A sprung drive unit hangs under a vehicle's frame by four ears, and each ear needs a seat on the frame. The seats lie at ±218 mm across and ±150 mm along from the unit's steering axis, under steel tubes 60 mm wide whose welded undersides are not truly level with each other; the ears are 12 mm thick with a 12 mm hole for a screw from below, and a screw head 12 mm high stands on the unit 58 mm inboard of each seat and must clear the tube. Each seat takes up to 0.9 kN up or down and 0.25 kN sideways, the unit's four guide posts must stand upright, and 1,600 seats are needed a year for dry indoor use.

Four seats in one plane are what this job needs, and welded tube does not give that. So each seat is a separate S235 block, laser cut, tapped and welded under its tube. Once the frame is welded, all the pads are faced in one set-up, and the faces are masked when the frame is coated.

The finished pad is 14 mm thick, which leaves 2 mm over the 12 mm screw head beside it. It also gives an M10 × 25 screw 13 mm of thread after the 12 mm ear, enough for 0.9 kN many times over. At 50 mm square the pad leaves 5 mm of tube on both sides for the weld. The corners have 8 mm radii. The thread runs right through.

CAD program (build123d, mm):

```python
"""Carrier pad. Its origin is the middle of the faced side, on which the ear seats; z points up, to the side that is welded to the tube."""

from functools import cache
from build123d import *

CARRIER_PAD = 14
CARRIER_PAD_W = 50


def level(z):
    """x and y at height z; it faces up."""
    return Plane.XY.offset(z)


def oblong(plane, w, h, r=0, spots=((0, 0),)):
    with BuildSketch(plane) as s:
        with Locations(*spots):
            RectangleRounded(w, h, r) if r else Rectangle(w, h)
    return s.sketch


def discs(plane, d, spots=((0, 0),)):
    with BuildSketch(plane) as s:
        with Locations(*spots):
            Circle(d / 2)
    return s.sketch


def cut(sketch, depth):
    """Takes the sketch out of the piece, from its plane inward."""
    extrude(sketch, -depth, mode=Mode.SUBTRACT)


def drill(plane, d, spots, depth):
    cut(discs(plane, d, spots), depth)


@cache
def make_carrier_pad():
    with BuildPart() as p:
        extrude(oblong(level(0), CARRIER_PAD_W, CARRIER_PAD_W, 8), CARRIER_PAD)
        drill(level(CARRIER_PAD), 10, [(0, 0)], CARRIER_PAD)
    return p.part


result = make_carrier_pad()
```
